A small robot's hull is a welded aluminium box with a screwed-on deck. Its 4.8 mm side walls are too thin to take screws from above, so each needs a rail along its top edge.

Lengths run from the inner face of the hull's front sheet; heights run down from the wall's top edge.
- The rear sheet's inner face is at 456.9 mm.
- M5 screws come down 6.35 mm inboard of the wall, at 12, 65, 139, 224, 242, 278, 352, 405.4 and 450.6 mm. They hold deck, battery strap, track parts and mast.
- M6 screws come in through the wall at 308 and 330 mm, 6.35 mm down. They hold a track idler's arm.
- Batteries and a chain tensioner leave 19 mm inward and 19 mm down.
- Worst pull on one M5 screw: 640 N, the robot's whole weight.
- The deck comes off for service.
- 80 a year.

The rail has to give both rows of screws enough thread and still fit a 19 mm corner. A 12.7 mm square bar does it: both screw lines, 6.35 mm from wall and top edge, fall on its centre lines.

The M5 threads go right through, 12.7 mm or 2.5 diameters. Even if a screw engages only 8 mm of it, the thread's shear stress at 640 N is about 640 / (π × 5 × 8 × 0.5) = 10 MPa. That is low even for 6061 softened by welding, and it leaves reserve for screws that are taken out often.

The bar is sawn to 455.7 mm. This leaves 0.6 mm at each end, so it drops between the bent sheets without fitting. It is welded to the wall, and the nine M5 and two M6 holes are tapped afterwards, so welding heat can't pull the pattern out of place. Through holes also let chips fall out. But they open into the hull, so the screws go in with fresh threadlocker each time, which keeps rain from running down the threads.

The model, in CadQuery:

```python
"""Side rail. x runs to the rear, and x = 0 lies 239.96 mm behind the front sheet's inner face; y = 0 is the bar's middle, z = 0 the wall's top edge."""

import cadquery as cq

T3 = 3.04
T6 = 6.35
T13 = 12.7
SIDES = (-1, 1)  # left, right
HULL_FRONT, HULL_REAR, HULL_IN = -243, 220, 118  # HULL_IN: half the width between the sides, as two standard batteries and both chains need it
DECK_TOP = 206
DECK_LOW = DECK_TOP - T6
GASKET_SQUEEZED = 0.85
HULL_TOP = DECK_LOW - GASKET_SQUEEZED
RAIL, RAIL_GAP = T13, 0.6  # square bars that take the deck screws, and the room at each sawn end
RAIL_Y, RAIL_X = HULL_IN - RAIL / 2, HULL_REAR - T3 - RAIL / 2
IDLER_BOLTS = [(x, HULL_TOP - RAIL / 2) for x in (68, 90)]  # its arm's clamp and pivot, in the side rail, outside the track sprocket's sweep
STOP_X = (-16, 2, 38)  # screws of the idler stop
BATTERY_X = -101
MAST_AT = (188, -105)
FOOT_X, FOOT_Y = (2 * MAST_AT[0] - RAIL_X, RAIL_X), (-RAIL_Y, -76)

DECK_SCREWS = [(x, s * RAIL_Y) for x in (-228, -175, 112) for s in SIDES] + [(x, RAIL_Y) for x in FOOT_X] + [(RAIL_X, y) for y in (-45, 0, 45, 76)]
STRAP_SCREWS = [(BATTERY_X, s * RAIL_Y) for s in SIDES]
STOP_SCREWS = [(x, s * RAIL_Y) for s in SIDES for x in STOP_X]
FOOT_SCREWS = [(x, y) for x in FOOT_X for y in FOOT_Y]
FOOT_SHORT = (FOOT_X[0], FOOT_Y[1])  # the one that has no rail under it
RAIL_HOLES = DECK_SCREWS + STRAP_SCREWS + STOP_SCREWS + [p for p in FOOT_SCREWS if p != FOOT_SHORT]

front, rear = HULL_FRONT + T3 + RAIL_GAP, HULL_REAR - T3 - RAIL_GAP

rail = (
    cq.Workplane("XY", origin=(front, 0, -RAIL))
    .box(rear - front, RAIL, RAIL, centered=(False, True, False))
    .copyWorkplane(cq.Workplane("XY"))
    .pushPoints([(x, 0) for x, y in RAIL_HOLES if y == RAIL_Y])
    .hole(5)
    .copyWorkplane(cq.Workplane("XZ", origin=(0, -RAIL / 2, 0)))
    .pushPoints([(x, z - HULL_TOP) for x, z in IDLER_BOLTS])
    .hole(6)
)

result = rail
```
